On top of our axis's carriage, a 78 mm wide steel cover strip slides across a flat aluminium bridge at up to 0.7 m/s. It needs a low bearing surface near each end of the bridge.

Measure x from the carriage's centre and z from the bridge's top. The strip's underside runs at z 2.5 and stays level as far as x 50, where it starts to drop. The ledges beside it are 80 mm apart, and the bridge ends at x 58. A magnet, 60 × 10 × 2, is glued into the bridge at x 26.5 and stands 1.5 proud; it keeps the strip from arching up, so leave little over it. For fixing there are two holes at x 39, y ±26.5: 9.3 mm in diameter and 3.5 deep, with M3 threads below. Nothing but the bearing surface may touch the strip. 3,000 a year.

The height is given: 2.5 mm from bridge to strip. An M3 cap head is 3 mm high and doesn't fit in that, so the screws go down instead. Two 9 mm bosses reach 3.5 mm into the bridge's holes. They locate the bar, and the screws bear inside them, 4.5 mm below the sliding face. The heads end 1.5 mm under the strip.

I mould it in acetal, which slides dry on steel. The bar runs from x 19 to 51, so it covers the magnet and reaches just past the point where the strip turns down. A 1 mm radius there keeps the strip off a sharp edge. At 79 mm wide, less its rounded edges, it carries the strip to within 0.6 mm of each edge, and leaves 0.5 mm a side to the ledges.

Over the magnet 0.9 mm of plastic remains, thin enough for the pull to reach through.

CAD program (build123d, mm):

```python
"""Glide bar. Carries the strip over the bridge. x = 0 is the carriage's centre."""

from build123d import *

TRACK_Y = 26.5
LEAD_IN = 0.3
DRAFT = 1
SIDES = (-1, 1)
STRIP_Z = 51.7
CREST_X = 50
LIFT = 13.3
BRIDGE_Z = 62.5
PULL_L = 60
PULL_PLAY = 0.4
POCKET_R, POCKET_CORNER = 0.8, 1  # radii along the roof of a magnet's pocket, and up its walls
TOP_PULL_X, TOP_PULL_W, TOP_PULL_H = 26.5, 10, 2  # under a glide bar: keeps the strip from arching up
TOP_SEAT_DEPTH = 0.5
GLIDE_FROM, GLIDE_TO, GLIDE_W, GLIDE_T = 19, CREST_X + 1, 79, STRIP_Z + LIFT - BRIDGE_Z
GLIDE_SCREW_X = 39
GLIDE_SINK = 4.5
GLIDE_BOSS_D = 9
GLIDE_BOSS_H = 3.5


def rounded(corners, plane=Plane.XY):
    """A face through corners (u, v) or (u, v, radius)."""
    with BuildSketch(plane) as outline:
        with BuildLine():
            Polyline(*[c[:2] for c in corners], close=True)
        make_face()
        for u, v, *radius in corners:
            if radius:
                fillet(outline.vertices().sort_by_distance((u, v, 0))[0], radius[0])
    return outline.sketch


def facing(way, spot):
    """The place at spot whose z axis points along way."""
    return Plane(spot, z_dir=way).location


def turned(outline):
    """The solid of revolution about z of an outline (r, z)."""
    with BuildPart() as body:
        revolve(rounded(outline, Plane.XZ), Axis.Z)
    return body.part


def drafted(sketch, length, way, angle):
    """The sketch drawn out along way, its sides leaning in by the angle."""
    with BuildPart() as body:
        extrude(sketch, length, dir=way)
        sides = body.faces().filter_by(lambda face: abs(face.normal_at().dot(Vector(way))) < 0.5)
        draft(sides, Plane(sketch.face().center(), z_dir=way), angle)
    return body.part


def hole(*steps, chamfer=LEAD_IN, point=False):
    """A hole down from z = 0 in steps (diameter, depth), with a chamfered mouth and perhaps a drill's point."""
    r = steps[0][0] / 2
    outline, top = [(0, 0), (r + chamfer, 0)] if chamfer else [(0, 0)], -chamfer
    for d, depth in steps:
        outline += [(d / 2, top), (d / 2, -depth)]
        top = -depth
    return turned(outline + [(0, top - point * 0.3 * steps[-1][0])])


def drill(shape, way, spots):
    """Cuts the hole into the face that looks along way, at every spot."""
    with Locations(*[facing(way, spot) for spot in spots]):
        add(shape, mode=Mode.SUBTRACT)


def magnet_pocket(x, z, width, height):
    """The pocket for a block magnet that stands so high above the underside at z."""
    with BuildSketch(Plane.XY.offset(z)) as mouth:
        with Locations((x, 0)):
            RectangleRounded(width + 2 * PULL_PLAY, PULL_L + 2 * PULL_PLAY, POCKET_CORNER)
    with BuildPart() as pocket:
        add(drafted(mouth.sketch, height + 0.1, (0, 0, 1), DRAFT))
        fillet(pocket.faces().sort_by(Axis.Z)[-1].edges(), POCKET_R)
    return pocket.part


pocket = magnet_pocket(TOP_PULL_X, 0, TOP_PULL_W, TOP_PULL_H - TOP_SEAT_DEPTH)
screws = [(GLIDE_SCREW_X, s * TRACK_Y) for s in SIDES]
with BuildPart() as bar:
    with BuildSketch():
        with Locations((GLIDE_FROM, 0)):
            RectangleRounded(GLIDE_TO - GLIDE_FROM, GLIDE_W, 2, align=(Align.MIN, Align.CENTER))
    extrude(amount=GLIDE_T, taper=DRAFT)
    fillet(bar.faces().sort_by(Axis.Z)[-1].edges(), GLIDE_TO - CREST_X)
    add(pocket, mode=Mode.SUBTRACT)
    with BuildSketch():
        with Locations(*screws):
            Circle(GLIDE_BOSS_D / 2)
    extrude(amount=-GLIDE_BOSS_H, taper=DRAFT)
    with BuildSketch(Plane.XY.offset(GLIDE_T - GLIDE_SINK)):
        with Locations(*screws):
            Circle(3)
    extrude(amount=GLIDE_SINK, taper=-DRAFT, mode=Mode.SUBTRACT)
    drill(hole((3.4, GLIDE_BOSS_H), chamfer=0), (0, 0, -1), [(x, y, -GLIDE_BOSS_H) for x, y in screws])

result = bar.part
```
